The foot carries a robot arm on its bench; we need 400 a year. Heights are from the bench, radii from the vertical axis.

- Bench: four M8 threads, 90° apart on a 176 mm circle, and two 6 mm dowels opposite each other on it, midway between threads. The plate is 230 mm across.
- First joint, from above: a flange 87.9 mm in diameter, its lower face at 114 mm, with twelve M5 threads on a 56 mm circle. A 4 mm dowel on that circle is in line with a bench screw, 15° from the nearest threads. Cables leave through the middle.
- Turning above the flange: a 110 mm ring whose screw heads come down to 132 mm, and a 124 mm shell from 154.5 mm up.
- A seam band of 121.6 mm bore and 124 mm outside sits round the top, from 146.5 to 154 mm.
- A panel connector with an M20 × 1.5 stub and a 25 mm collar.

Peak load is 204 N m, as twist or as tilt. Expect splashes.

The bench circle is wide and the joint narrow, so the foot is a hollow flare, 208 mm at the rim and 154 mm high. At 400 a year I sand-cast it in A356 over one core, with 6 mm walls, then mill the faces and paint it.

Tilt of 204 N m pulls a bench screw with 2 × 204 / (4 × 0.088) = 1.16 kN. Each screw sits in a 16 mm pocket over a 10 mm floor, with a boss inside carrying it.

The joint's flange drops into an 88 mm bore and rests on a 5 mm web. The M5 screws come from below, through the open underside. A 42 mm hole in the web passes the cables and still leaves the screws' seats whole. Above the flange the bore opens to 110.6 mm, with its step at 130.5 mm, so the turning screw heads clear it by 1.5 mm. The top is cut back to 121.6 mm for the band. A flat spot on the flank, 80 mm up, takes the connector.

The model, in OpenSCAD:

```openscad
// Foot.

$fn = 96;
TURN_FN = 180;
CURVE_STEPS = 8;
eps = 0.01;

LEAD_IN = 0.5;
SEAM_GAP = 0.5;  // between the castings at a joint
WEB = 5;  // the wall of a link that is screwed to an output flange
DOWEL = 4;  // and its dowel

// The size of the joint
d = 110;  // over the crossed-roller bearing
ring_h = 22;
screw = 4;
out_z = 34;
flange_d = 88;
flange_t = 10;
link_pcd = 56;
link_clearance = 5.5;
link_washer = 10;  // ISO 10673, captive under the head
link_count = 12;
way_d = 42;  // cable way in the link
flange_z = out_z + flange_t;
heads_z = ring_h + screw + 1.5;

// The joint in its shell
MOUTH = 3.5;  // z at which the module's shell ends
BAND = 8;  // from there to the far edge of the seam band
SEAM_R = 62;  // of the skin at the seam
BAND_T = 1.2;
DRAFT = 1;

FOOT_D = 208;
FOOT_RIM = 8;
FOOT_TOP = 154;
FOOT_WALL = 6;
FLARE = [[101, 9.5], [88, 23], [76.5, 46], [67.5, 80], [SEAM_R, 134]];  // the foot's hollow curve
FOOT_PCD = 176;
FOOT_ANGLE = -4;
FOOT_CLEARANCE = 9;
POCKET_D = 16;
POCKET_FLOOR = 10;
FOOT_DOWEL = 6;

// the connector, at the back of the foot
INLET_ANGLE = 110;
INLET_TILT = 11;
INLET_D = 20;
INLET_SEAT = 26;
INLET_SINK = 1.5;

nose = MOUTH + SEAM_GAP;
back = flange_z + WEB;
cup_z = FOOT_TOP + SEAM_GAP + MOUTH;
pad_d = link_pcd + link_washer + 0.5;  // the machined pad that the link's screws bear on

// A smooth cubic through five points, spaced by their chords
function end_tangent(h0, h1, h2, d0, d1, d2) =
    let (c0 = (d1 - d0) / (h0 + h1), c1 = (d2 - d1) / (h1 + h2))
    d0 - c0 * h0 + (c1 - c0) / (h0 + h1 + h2) * h0 * (h0 + h1);

function tangents(h, s) =
    let (
        first = end_tangent(h[0], h[1], h[2], s[0], s[1], s[2]),
        last = end_tangent(h[3], h[2], h[1], s[3], s[2], s[1]),
        a1 = 2 * (h[0] + h[1]),
        a2 = 2 * (h[1] + h[2]),
        a3 = 2 * (h[2] + h[3]),
        b1 = 3 * (h[1] * s[0] + h[0] * s[1]) - h[1] * first,
        b2 = 3 * (h[2] * s[1] + h[1] * s[2]),
        b3 = 3 * (h[3] * s[2] + h[2] * s[3]) - h[2] * last,
        middle = (b2 - h[2] / a1 * b1 - h[1] / a3 * b3)
            / (a2 - h[2] * h[0] / a1 - h[1] * h[3] / a3)
    )
    [first, (b1 - h[0] * middle) / a1, middle, (b3 - h[3] * middle) / a3, last];

function between(p, q, m, n, u) =
    (1 + 2 * u) * pow(1 - u, 2) * p + u * pow(1 - u, 2) * m
    + u * u * (3 - 2 * u) * q + u * u * (u - 1) * n;

function spline(p) =
    let (
        h = [for (i = [0:3]) norm(p[i + 1] - p[i])],
        s = [for (i = [0:3]) (p[i + 1] - p[i]) / h[i]],
        m = tangents(h, s)
    )
    [
        for (i = [0:3], k = [0:CURVE_STEPS - 1])
            between(p[i], p[i + 1], h[i] * m[i], h[i] * m[i + 1], k / CURVE_STEPS),
        p[4]
    ];

// Places on a screw circle.
module circle_of(pcd, count, z = 0, start = 0) {
    for (k = [0:count - 1])
        rotate([0, 0, start + 360 * k / count])
            translate([pcd / 2, 0, z])
                children();
}

// Half the section of the foot, or of the room inside its wall.
module flare(wall, bottom, top) {
    curve = [for (p = FLARE) p - [wall, wall / 3]];
    edge = FOOT_D / 2 - wall;
    lean = tan(1.1 * DRAFT);
    polygon(concat(spline(curve), [
        [curve[4][0] - lean * (top - curve[4][1]), top],
        [0, top],
        [0, bottom],
        [edge - lean * bottom, bottom],
        [edge - lean * FOOT_RIM, FOOT_RIM - wall / 3]
    ]));
}

// The mouth takes an output flange: a pilot bore and a web with a cable way.
module cup_section() {
    translate([0, cup_z]) mirror([0, 1]) children();
}

module cup_boss() {
    polygon([
        [0, nose - 5],
        [SEAM_R - 1, nose - 5],
        [SEAM_R - 1, heads_z + 5],
        [flange_d / 2 + 4.5, back - 1],
        [pad_d / 2, back - 1],
        [pad_d / 2, back],
        [0, back]
    ]);
}

module cup_bore() {
    room = d / 2 + 0.3;
    polygon([
        [0, nose - 1],
        [room, nose - 1],
        [room, heads_z],
        [flange_d / 2 + LEAD_IN, heads_z],
        [flange_d / 2, heads_z + LEAD_IN],
        [flange_d / 2, flange_z],
        [way_d / 2 + LEAD_IN, flange_z],
        [way_d / 2, flange_z + LEAD_IN],
        [way_d / 2, back + 1],
        [0, back + 1]
    ]);
}

module cup_rebate() {
    translate([SEAM_R - BAND_T, nose - 1])
        square([BAND_T + 2, MOUTH + BAND - nose + 1]);
}

module web_holes() {
    rotate([0, 0, FOOT_ANGLE]) translate([0, 0, cup_z]) rotate([180, 0, 0]) {
        circle_of(link_pcd, link_count, flange_z - eps, 180 / link_count)
            cylinder(d = link_clearance, h = WEB + 2 * eps);
        circle_of(link_pcd, 1, flange_z - eps)
            cylinder(d = DOWEL + 0.03, h = WEB + 2 * eps);
    }
}

module foot_holes() {
    top = FLARE[2][1];
    circle_of(FOOT_PCD, 4, POCKET_FLOOR, FOOT_ANGLE)
        cylinder(d = POCKET_D, h = top - POCKET_FLOOR);
    circle_of(FOOT_PCD, 4, -eps, FOOT_ANGLE)
        cylinder(d = FOOT_CLEARANCE, h = POCKET_FLOOR + 2 * eps);
    circle_of(FOOT_PCD, 2, -eps, FOOT_ANGLE - 45)
        cylinder(d = FOOT_DOWEL, h = 30 + eps);
    rotate([0, 0, INLET_ANGLE])
        translate([FLARE[3][0], 0, FLARE[3][1]])
            rotate([0, 90 - INLET_TILT, 0])
                translate([0, 0, -INLET_SINK]) {
                    cylinder(d = INLET_SEAT, h = 3);
                    translate([0, 0, -FOOT_WALL])
                        cylinder(d = INLET_D, h = FOOT_WALL + eps);
                }
}

// The hollow of the foot, less the bosses of its screws and dowels
module foot_room(bottom = -1) {
    difference() {
        rotate_extrude($fn = TURN_FN)
            difference() {
                flare(FOOT_WALL, bottom, FOOT_TOP);
                cup_section() cup_boss();
            }
        circle_of(FOOT_PCD, 4, -5, FOOT_ANGLE)
            cylinder(r1 = POCKET_D / 2 + 4, r2 = POCKET_D / 2 + 6, h = 70);
        circle_of(FOOT_PCD + 6, 2, -5, FOOT_ANGLE - 45)
            cylinder(r1 = 8.5, r2 = 10, h = 70);
    }
}

module foot() {
    difference() {
        rotate_extrude($fn = TURN_FN)
            difference() {
                flare(0, 0, FOOT_TOP);
                cup_section() {
                    cup_bore();
                    cup_rebate();
                }
            }
        foot_room();
        web_holes();
        foot_holes();
    }
}

foot();
```
